Carriage of a ball screw axis. Zero: its centre, at the axis's underside.

- Payload, z 70: M5 at x ±26.25, ±46.25, 5 H7 pins at x 0; rows y ±45.5.
- Four guide blocks, 27 wide, tops z 30, centres (±53.75, ±26.5), M3 on 30 × 20, grease inlet central.
- Ball nut 22 × 30 from x 2.3, axis z 40.5, keyway below, grease hole above; M24 × 1 ring outside it.
- A 78 mm strip crosses at z 65, falling beyond x ±50. Ramps sit at z 48 from x ±58 (M3 at ±63.5, ±20), each with a 1.52 keeper plate under its toe, x ±78.5 to ±94.5. Bars sit at z 62.5 (M3 at ±39, ±26.5), each over a glued-in magnet, 10 × 60 × 2, at x ±26.5, its underside at z 62.
- A lid slides in at z 66.3; caps clip onto the ends.
- Hard stop faces at x ±96.7. The base's top is at z 52; it is open 66.8 wide above z 48, and 82.4 below that.

Grease from the sides. Loads, singly: 4,092 N sideways at z 23, 2,250 N vertical, 1,100 N thrust, 140 Nm roll. 1,500 a year.

The strip runs through the middle, so the payload stands on two ledges beside it and a bridge passes underneath. That section is constant, lid grooves included, so it is extruded in 6061-T6, then milled where pieces seat.

The bridge is 9 mm thick and 116 long. Roll puts 140 / 0.091 = 1,540 N on each ledge, 21.5 mm out from the leg: about 25 MPa after the screw holes. Beyond the bridge, steps at z 48 take the ramps.

The legs are 12.5 mm thick and end in 5 mm feet on the blocks. Shoulders at y ±13 line the blocks up, and their screws are reached from above, through 6 mm holes where bridge or leg is in the way.

The nut's housing hangs between the legs. Its shoulder takes 1,100 N at 14 MPa. One drilling from below makes the key screw's thread and, beyond the nut, its grease duct. M6 side ports feed this and the ducts down the legs to the blocks.

The model, in FreeCAD:

```python
"""Carriage."""

import math

import FreeCAD as App
import Part
from FreeCAD import Vector

HEIGHT = 70
SCREW_Z = 40.5
TRACK_Y, TRACK_Z = 26.5, HEIGHT - 47  # centre of each rail, level with its balls
PITCH = {3: 0.5, 4: 0.7, 5: 0.8, 6: 1.0}  # ISO 261 coarse threads
LEAD_IN = 0.3
SIDES = (-1, 1)
PLATE_T = 1.52
BALL_LINE = 6
RAIL_Z = TRACK_Z - BALL_LINE
BLOCK_X = 107.5 / 2
BLOCK_W = 27
BLOCK_TOP = 13
BLOCK_HOLES = (30, 20)
CARRIAGE_L, CARRIAGE_W, LEDGE_EDGE = 180, 100, 0.5
LEDGE_Y, DECK_Z = 40, 53.5  # inner face and underside of the ledges
SKIRT_W, SKIRT_Z = 2.5, 52.7  # a rib under each ledge keeps the slit beside the lifted strip under 1, for IP40
BRIDGE_Z, STEP_X, STEP_Z, STEP_R = 62.5, 58, 48, 5  # top between the ledges, and steps for the deflectors
LEG_IN, LEG_OUT, FOOT_T, ACCESS_D = 11.5, 24, 5, 6  # legs, their feet on the blocks, and the way to the blocks' screws
FOOT_Y, FOOT_Z = TRACK_Y + BLOCK_W / 2, RAIL_Z + BLOCK_TOP
DATUM_Y, DATUM_Z = TRACK_Y - BLOCK_W / 2, FOOT_Z - 2  # the shoulder that the blocks are pushed against
BOSS_FROM, BOSS_TO, BOSS_Z, BOSS_Y, BOSS_HOLE, BOSS_R = -8, 41, 23, 8, 19, 6  # the nut's housing
ROW_Y, MOUNT_X, PIN_D, PIN_DEPTH = 91 / 2, (52.5 / 2, 92.5 / 2), 5, 6  # payload face: M5 threads, 5 H7 pin holes
GREASE_Z, GUIDE_PORT_X, NUT_PORT_X, PORT_THREAD = 58.3, BLOCK_X, 17.3, 8
DUCT_Y, DUCT_D, GUTTER_W, GUTTER_DEPTH = 20, 4, 4.8, 1  # down each leg, then along the foot to the block's inlet
FLAG_X, FLAG_Z, FLAG_THREAD = (-32, 2), 59.5, 6  # M3 threads for the switch flag
LID_TOP, LID_T, LID_EDGE, LID_PLAY = 69.3, 1.5, 1.2, 0.3
LID_Z = LID_TOP - 2 * LID_T
GATE_SCAR = 0.5  # the ledges guide the lid, and its grooves leave this room for what stands of its gate
CAP_T = 6
CAP_GUARD = 0.7  # the legs end this far ahead of the caps: they are the hard stop, metal on metal
LEG_X = CARRIAGE_L / 2 + CAP_T + CAP_GUARD
PEG_Y = 44
PEG_HOLE = 3
PEG_DEPTH = 4
TONGUE_Z = 63
TONGUE_L = 23
TONGUE_H = 5.5
TONGUE_T = 2
CATCH_DEPTH = 0.8
DEFLECTOR_SCREW_X = 5.5
DEFLECTOR_SCREW_Y = 20
PULL_L = 60
KEEPER_T = PLATE_T
TOP_PULL_X = 26.5
TOP_PULL_W = 10
TOP_SEAT_L, TOP_SEAT_W, TOP_SEAT_R, TOP_SEAT_DEPTH = PULL_L + 4, TOP_PULL_W + 0.2, 2.5, 0.5  # seat in the bridge for the magnet glued in under each glide bar
GLIDE_SCREW_X = 39
GLIDE_BOSS_H = 3.5
GLIDE_BOSS_HOLE = 9.3
NUT_D = 22
NUT_L = 30
NUT_X, NUT_SEAT_D = NUT_PORT_X - NUT_L / 2, NUT_D + 0.02
RING_D = 24
RING_PITCH = 1
RING_RELIEF_X, RING_THREAD_X = 28, 30.5

X, Y, Z = Vector(1, 0, 0), Vector(0, 1, 0), Vector(0, 0, 1)


def rounded(corners, u_dir=X, v_dir=Y):
    """A face through corners (u, v) or (u, v, radius)."""
    points = [u_dir * c[0] + v_dir * c[1] for c in corners]
    paths = []
    for i, (point, corner) in enumerate(zip(points, corners)):
        if len(corner) == 2:
            paths.append([point])
            continue
        radius = corner[2]
        back = (points[i - 1] - point).normalize()
        ahead = (points[(i + 1) % len(points)] - point).normalize()
        half = back.getAngle(ahead) / 2
        reach = radius / math.tan(half)
        middle = point + (back + ahead).normalize() * (radius / math.sin(half) - radius)
        paths.append([point + back * reach, middle, point + ahead * reach])
    edges = []
    for i, path in enumerate(paths):
        edges.append(Part.LineSegment(paths[i - 1][-1], path[0]).toShape())
        if len(path) == 3:
            edges.append(Part.Arc(*path).toShape())
    return Part.Face(Part.Wire(edges))


def both_sides(half):
    """The whole outline from its half at u > 0."""
    return half + [(-u, *rest) for u, *rest in reversed(half)]


def slab(length, width, height, base, *radius):
    """A block centred over its base point, perhaps with rounded upright edges."""
    u, v = length / 2, width / 2
    corners = [(-u, -v, *radius), (u, -v, *radius), (u, v, *radius), (-u, v, *radius)]
    return rounded(corners).extrude(Z * height).translated(Vector(*base))


def slot(start, stop, width, depth):
    """A slot between two centres, as deep as the vector depth."""
    along = (stop - start).normalize() * (width / 2)
    across = along.cross(depth).normalize() * (width / 2)
    outline = Part.Wire([
        Part.Arc(start + across, start - along, start - across).toShape(),
        Part.LineSegment(start - across, stop - across).toShape(),
        Part.Arc(stop - across, stop + along, stop + across).toShape(),
        Part.LineSegment(stop + across, start + across).toShape(),
    ])
    return Part.Face(outline).extrude(depth)


def turned(outline):
    """The solid of revolution about z of an outline (r, z)."""
    return rounded(outline, X, Z).revolve(Vector(0, 0, 0), Z, 360)


def hole(*steps, chamfer=LEAD_IN, point=False):
    """A hole down from z = 0 in steps (diameter, depth), with a chamfered mouth and perhaps a drill's point."""
    r = steps[0][0] / 2
    outline, top = [(0, 0), (r + chamfer, 0)] if chamfer else [(0, 0)], -chamfer
    for d, depth in steps:
        outline += [(d / 2, top), (d / 2, -depth)]
        top = -depth
    return turned(outline + [(0, top - point * 0.3 * steps[-1][0])])


def core_depth(d, depth):
    """How deep a blind thread is drilled."""
    return depth + 3 * PITCH[d]


def tapped(d, depth, drilled=None):
    """A blind metric thread with its core hole."""
    return hole((d, depth), (d - PITCH[d], drilled or core_depth(d, depth)), point=True)


def drill(body, shape, way, spots):
    """Cuts the hole into the face that looks along way, at every spot."""
    turn = App.Rotation(Z, Vector(*way))
    return body.cut([shape.transformed(App.Placement(Vector(*spot), turn).toMatrix()) for spot in spots])


def carriage_section(stock=0):
    """The extruded section, with stock on the payload face and the guide's seats."""
    groove_y, groove_low, groove_high = LEDGE_Y + LID_EDGE + LID_PLAY + GATE_SCAR, LID_Z - LID_PLAY / 2, LID_Z + LID_T + LID_PLAY / 2
    half = [
        (BOSS_Y, BOSS_Z), (LEG_IN, DATUM_Z), (DATUM_Y + stock, DATUM_Z), (DATUM_Y + stock, FOOT_Z - stock),
        (FOOT_Y, FOOT_Z - stock), (FOOT_Y, FOOT_Z + FOOT_T, 0.5), (LEG_OUT, FOOT_Z + FOOT_T, 2), (LEG_OUT, DECK_Z, 2),
        (LEDGE_Y, DECK_Z), (LEDGE_Y, SKIRT_Z, 0.4), (LEDGE_Y + SKIRT_W, SKIRT_Z, 0.4), (LEDGE_Y + SKIRT_W, DECK_Z),
        (CARRIAGE_W / 2, DECK_Z, 0.4), (CARRIAGE_W / 2, HEIGHT - LEDGE_EDGE),
        (CARRIAGE_W / 2 - LEDGE_EDGE - stock, HEIGHT + stock), (LEDGE_Y, HEIGHT + stock),
        (LEDGE_Y, groove_high), (groove_y, groove_high), (groove_y, groove_low), (LEDGE_Y, groove_low), (LEDGE_Y, BRIDGE_Z, 0.4),
    ]
    bore = Part.Face(Part.Wire(Part.makeCircle(BOSS_HOLE / 2, Vector(0, 0, SCREW_Z), X)))
    return rounded(both_sides(half), Y, Z).cut(bore).Faces[0]


MOUNTS = [(sx * x, sy * ROW_Y) for sy in SIDES for sx in SIDES for x in MOUNT_X]
BLOCKS = [(u * BLOCK_X, side * TRACK_Y) for side in SIDES for u in SIDES]
BLOCK_TAPS = [(u * BLOCK_HOLES[0] / 2, v * BLOCK_HOLES[1] / 2) for v in SIDES for u in SIDES]
BLOCK_SCREWS = [(x + u, y + v) for x, y in BLOCKS for u, v in BLOCK_TAPS]
DEFLECTOR_SCREWS = [(end * (STEP_X + DEFLECTOR_SCREW_X), s * DEFLECTOR_SCREW_Y) for end in SIDES for s in SIDES]
GLIDE_SCREWS = [(end * GLIDE_SCREW_X, s * TRACK_Y) for end in SIDES for s in SIDES]
DUCTS = [(u * GUIDE_PORT_X, side * DUCT_Y) for side in SIDES for u in SIDES]
PEGS = [(end * CARRIAGE_L / 2, end * PEG_Y, TONGUE_Z) for end in SIDES]
DEFLECTOR_THREAD, KEY_THREAD, NUT_DUCT_Z = 7, 8, 55.3
NOSE_X, NOSE_Z = BLOCK_X + BLOCK_HOLES[0] / 2, STEP_Z - KEEPER_T - 0.3  # the legs' ends pass under the keepers
GUIDE_PORT_DEPTH = CARRIAGE_W / 2 - DUCT_Y + DUCT_D / 2
CATCH_X = CARRIAGE_L / 2 - TONGUE_L + TONGUE_H / 2

end, side = CARRIAGE_L / 2, CARRIAGE_W / 2
carriage = carriage_section().translated(Vector(-LEG_X, 0, 0)).extrude(Vector(2 * LEG_X, 0, 0))
# The ledges end short of the legs, behind the caps
carriage = carriage.cut([slab(2 * (LEG_X - end), CARRIAGE_W, HEIGHT - STEP_Z, (s * LEG_X, 0, STEP_Z)) for s in SIDES])
for s, spot in zip(SIDES, PEGS):
    carriage = drill(carriage, hole((PEG_HOLE, PEG_DEPTH), point=True), (s, 0, 0), [spot])
# Tunnels for the screw leave the nut's housing standing
carriage = carriage.cut([
    slab(LEG_X, 2 * LEG_IN, DECK_Z - BOSS_Z, (x, 0, BOSS_Z), BOSS_R)
    for x in (BOSS_TO + LEG_X / 2, BOSS_FROM - LEG_X / 2)
])
# Steps and threads for the deflectors, and seats for the glide bars and their magnets
carriage = carriage.cut([slab(end, 2 * LEDGE_Y, HEIGHT - STEP_Z, (s * (STEP_X + end / 2), 0, STEP_Z), STEP_R) for s in SIDES])
carriage = carriage.cut([slab(2 * (LEG_X - NOSE_X), 2 * LEDGE_Y, STEP_Z - NOSE_Z, (s * LEG_X, 0, NOSE_Z)) for s in SIDES])
carriage = drill(carriage, tapped(3, DEFLECTOR_THREAD), (0, 0, 1), [(x, y, STEP_Z) for x, y in DEFLECTOR_SCREWS])
carriage = drill(carriage, hole((GLIDE_BOSS_HOLE, GLIDE_BOSS_H), (3, BRIDGE_Z - DECK_Z + 2 * PITCH[3])), (0, 0, 1), [(x, y, BRIDGE_Z) for x, y in GLIDE_SCREWS])
carriage = carriage.cut([
    slab(TOP_SEAT_W, TOP_SEAT_L, TOP_SEAT_DEPTH, (s * TOP_PULL_X, 0, BRIDGE_Z - TOP_SEAT_DEPTH), TOP_SEAT_R)
    for s in SIDES
])
# Payload face
carriage = drill(carriage, hole((5, HEIGHT - DECK_Z)), (0, 0, 1), [(x, y, HEIGHT) for x, y in MOUNTS])
carriage = drill(carriage, hole((PIN_D, PIN_DEPTH), (PIN_D - 0.2, PIN_DEPTH + 0.6)), (0, 0, 1), [(0, s * ROW_Y, HEIGHT) for s in SIDES])
# Holes for the blocks' screws, and the grease ducts to the blocks and to the nut
inner = [(x, y, BRIDGE_Z) for x, y in BLOCK_SCREWS if abs(y) < TRACK_Y]
outer = [(x, y, BRIDGE_Z) for x, y in BLOCK_SCREWS if abs(y) > TRACK_Y]  # beside the legs, only the bridge needs the wide bore
carriage = drill(carriage, hole((ACCESS_D, BRIDGE_Z - FOOT_Z - FOOT_T), (3.4, BRIDGE_Z - FOOT_Z), chamfer=0), (0, 0, 1), inner)
carriage = drill(carriage, hole((ACCESS_D, BRIDGE_Z - DECK_Z + 1), (3.4, BRIDGE_Z - FOOT_Z), chamfer=0), (0, 0, 1), outer)
carriage = drill(carriage, hole((DUCT_D, GREASE_Z - FOOT_Z), chamfer=0, point=True), (0, 0, -1), [(x, y, FOOT_Z) for x, y in DUCTS])
carriage = carriage.cut([
    slot(Vector(x, y, FOOT_Z), Vector(x, inlet, FOOT_Z), GUTTER_W, Vector(0, 0, GUTTER_DEPTH))
    for (x, y), (_, inlet) in zip(DUCTS, BLOCKS)
])
carriage = drill(carriage, tapped(5, KEY_THREAD, NUT_DUCT_Z - BOSS_Z), (0, 0, -1), [(NUT_PORT_X, 0, BOSS_Z)])
# Seat of the ball nut, and the thread of its ring
steps = (RING_D + 0.5, 0), (RING_D, BOSS_TO - RING_THREAD_X), (RING_D - RING_PITCH, BOSS_TO - RING_RELIEF_X), (NUT_SEAT_D, BOSS_TO - NUT_X)
carriage = drill(carriage, hole(*[(d, depth + LEG_X - BOSS_TO) for d, depth in steps], chamfer=0), (1, 0, 0), [(LEG_X, 0, SCREW_Z)])
# The nut's grease duct runs from side to side
carriage = carriage.cut(Part.makeCylinder((6 - PITCH[6]) / 2, CARRIAGE_W, Vector(NUT_PORT_X, -side, GREASE_Z), Y))
for s in SIDES:
    carriage = drill(carriage, tapped(6, PORT_THREAD, GUIDE_PORT_DEPTH), (0, s, 0), [(u * GUIDE_PORT_X, s * side, GREASE_Z) for u in SIDES])
    carriage = drill(carriage, hole((6, PORT_THREAD)), (0, s, 0), [(NUT_PORT_X, s * side, GREASE_Z)])
    carriage = drill(carriage, tapped(3, FLAG_THREAD), (0, s, 0), [(x, s * side, FLAG_Z) for x in FLAG_X])
    # Pockets for the caps' tongues, with a catch at their ends
    floor = s * (side - TONGUE_T)
    carriage = carriage.cut([
        slot(Vector(u * CATCH_X, floor, TONGUE_Z), Vector(u * LEG_X, floor, TONGUE_Z), TONGUE_H, Vector(0, s * 2 * TONGUE_T, 0))
        for u in SIDES
    ])
    carriage = drill(carriage, hole((TONGUE_H - 0.1, TONGUE_T + CATCH_DEPTH), chamfer=0), (0, s, 0), [(u * CATCH_X, s * side, TONGUE_Z) for u in SIDES])

result = carriage.removeSplitter()
Part.show(result)
```
